A machine-tending robot stands on a hollow welded steel pedestal, and this piece joins that pedestal to a concrete workshop floor. Take the robot's vertical turning axis as the datum, with x forward. Two upright side walls, 6 mm thick, land on the piece with their outer faces at y = ±243, from x = −488 to 243. A front wall lands at x = 227 to 233, and a rear wall that leans forward lands at about x = −470. An emergency stop brings an estimated 4,000 N m of overturning, in any direction, and 1,700 N m of twist. Coolant gets on the floor. The robot is moved by hoist, so spare mass is unwelcome. We need 1,500 a year.

The foot has to take welds from four walls and hold to the floor outside them, where a drill can reach. I cut it by laser from 12 mm S235, which welds readily, and it is painted with the pedestal after welding.

The plate is 773 by 626 mm, which leaves a 70 mm brim beside each side wall. Six 22 mm anchor holes stand at y = ±285. Tipping over the rear edge is worst: the three pairs have levers of 38, 328 and 618 mm, so each front anchor pulls 4,000,000 × 618 / (2 × 490,950) = 2.5 kN. The anchors sit 42 mm outside the wall. That bends a 100 mm strip of brim to 6 × 2,500 × 42 / (100 × 12²) = 44 MPa, far below the steel's 235.

The middle carries nothing, so a 651 by 436 mm window with 30 mm corners takes out about 27 kg. It leaves 19 mm of plate inside the side walls for the welds.

The model, in OpenSCAD:

```openscad
/* Pedestal foot. */

$fn = 96;

PEDESTAL_FRONT = 255;
PEDESTAL_REAR = -300;
PEDESTAL_HALF = 255;
PEDESTAL_INSET = 12;
PEDESTAL_SLOPE = 200;
PEDESTAL_FOOT = 12;
PEDESTAL_BRIM = 70;
ANCHORS = [for (side = [1, -1], x = [-470, -180, 110]) [x, side * 285]];

BOX_HALF = PEDESTAL_HALF - PEDESTAL_INSET;
BOX_ENDS = [PEDESTAL_REAR + PEDESTAL_INSET, PEDESTAL_FRONT - PEDESTAL_INSET];
PEDESTAL_TOE = BOX_ENDS[0] - PEDESTAL_SLOPE;

// A rectangle from (u0, v0) to (u1, v1) with corners of radius r.
module oblong(u0, u1, v0, v1, r) {
    translate([u0 + r, v0 + r])
        offset(r = r)
            square([u1 - u0 - 2 * r, v1 - v0 - 2 * r]);
}

module round_holes(spots, d) {
    for (spot = spots)
        translate(spot)
            circle(d = d);
}

module plate_face() {
    difference() {
        oblong(PEDESTAL_TOE - 20, PEDESTAL_FRONT + 10, -BOX_HALF - PEDESTAL_BRIM, BOX_HALF + PEDESTAL_BRIM, 12);
        oblong(PEDESTAL_TOE + 40, BOX_ENDS[1] - 40, 25 - BOX_HALF, BOX_HALF - 25, 30);
        round_holes(ANCHORS, 22);
    }
}

linear_extrude(height = PEDESTAL_FOOT)
    plate_face();
```
